This cover closes the pallet side of a truck's housing, 620 mm wide, and keeps fingers from the lift's guides; 200 are needed a year, for indoor use with occasional knocks from pallets. From the centreline and floor, two legs 146 wide and 80 high pass it at y ±185, and two upright tongues, 7 wide and 28 tall, travel with their centres from z 50 to 170 at y ±55. Switches of 12 mm look through at y ±86, z 35 and 185, and a sensor with a 10 mm window at y 0, z 120, held by M3 screws 14 above and below; the flat bulkhead behind has M6 threads at y ±280, z 40 and 160, and at y 0, z 40 and 180, the side cover begins 32.6 behind the front, and the lid hangs inside down to z 264.

The bulkhead backs the panel, so it can be thin: 2 mm DC01, which bends cleanly and takes powder coating. The corners are rolled to 18 mm outside, and the returns run back 32 mm, which leaves a seam of 0.6 to the side cover. The panel stands from z 24 to 286 and overlaps the lid's edge by 22.

The legs pass through notches open at the bottom, with 8 mm round them, so the panel can be lowered over legs that are already welded on.

The moving tongues decide the safety detail. Their slits are 4 mm wide. Slits of 8 mm would take the tongues at their full 7, but a fingertip can enter 8 mm, and ISO 13857 asks for 20 mm from such a slot to the danger, while the tongue moves in the slit itself. Behind a 4 mm slot the standard still asks for 2 mm, which the panel's thickness gives to the guides behind it but not to the tongue. So the slits' straight part also runs 25 mm past the tongue's travel, the gap that ISO 13854 sets for a finger: at the top it ends at z 209, and at the bottom, where 25 mm would reach z 11, the slits run out through the panel's edge.

At 7 mm the tongues don't fit these slits yet. Their designer is asked to thin them to 3 mm, from 2 in front of the panel, which leaves room for the guides' play of 1.5, to 1.5 behind it, and to end the threads of their fixing screws short of that. The thinning leaves the tongues 18% of their sideways bending strength, so their side load must be checked before either part is made. Their ends stay 7 mm wide and can't pass the slits from behind. The panel is therefore fitted after the guides and before the switches: it is lowered between the bulkhead and the bar that carries the tongues, and its open slits slide down over the thin parts.
 The switches get 14 mm holes. All openings are laser cut in the flat, in the same set-up as the outline, which keeps them true to each other.

CAD program (CadQuery, mm):

```python
"""Load panel."""

import cadquery as cq

BODY_W, BODY_Z = 620, 24  # the walls stand upright
FRONT_R = 18
PANEL_T = 2
PANEL_RETURN = 32
SEAM_HIGH = 286
FORK_Y = 185
DECK_LOW = 90
LIFT_STROKE = 120
LEG_W = 146
LEG_TOP = 80
SENSOR_WINDOW_D = 12
FLAT_SENSOR_BOLTS = [(-14, 0), (14, 0)]
FORKS = (-FORK_Y, FORK_Y)
GUIDE_Y = 55
GUIDE_DROP = 40
GUIDE_D = 28
SLIT_W = 4  # keeps fingertips out; the tongues must be thinned from 7 to 3 where they pass it
SLIT_OVERRUN = 25  # a finger's gap past both ends of the tongues' travel; at the bottom it opens the panel's edge
GUIDE_MID = DECK_LOW - GUIDE_DROP + LIFT_STROKE / 2
PANEL_SCREWS = [(y, z) for y in (-280, 280) for z in (40, 160)] + [(0, 40), (0, 180)]
LIFT_SWITCHES = [(y, z) for y in (-86, 86) for z in (35, 185)]  # two on each side; the moving bar that carries the tongues covers the lower ones in the lowest 5 of the stroke, and the upper ones in the highest 5
PALLET_SENSOR_Z = 120  # the pallet's middle block stands before it at every height


def rounded_block(depth, width, radius):
    """A block from the panel's open back, with its two upright front edges rounded."""
    return (
        cq.Workplane("XY", origin=(-PANEL_RETURN, 0, BODY_Z))
        .box(depth, width, SEAM_HIGH - BODY_Z, centered=(False, True, False))
        .edges("|Z and >X")
        .fillet(radius)
    )


panel = rounded_block(PANEL_RETURN, BODY_W, FRONT_R).cut(
    rounded_block(PANEL_RETURN - PANEL_T, BODY_W - 2 * PANEL_T, FRONT_R - PANEL_T)
)

leg_openings = (
    cq.Workplane("YZ")
    .pushPoints([(y, LEG_TOP / 2) for y in FORKS])
    .rect(LEG_W + 16, LEG_TOP + 16)
    .extrude(-PANEL_T)
    .edges("|X")
    .fillet(4)
)
slits = (
    cq.Workplane("YZ")
    .pushPoints([(-GUIDE_Y, GUIDE_MID), (GUIDE_Y, GUIDE_MID)])
    .slot2D(LIFT_STROKE + GUIDE_D + 2 * SLIT_OVERRUN + SLIT_W, SLIT_W, 90)
    .extrude(-PANEL_T)
)
holes = (
    cq.Workplane("YZ")
    .pushPoints(LIFT_SWITCHES)
    .circle(7)
    .pushPoints([(0, PALLET_SENSOR_Z)])
    .circle(SENSOR_WINDOW_D / 2)
    .pushPoints([(0, PALLET_SENSOR_Z + u) for u, _ in FLAT_SENSOR_BOLTS])
    .circle(1.7)
    .pushPoints(PANEL_SCREWS)
    .circle(3.3)
    .extrude(-PANEL_T)
)

result = panel.cut(leg_openings).cut(slits).cut(holes)
```
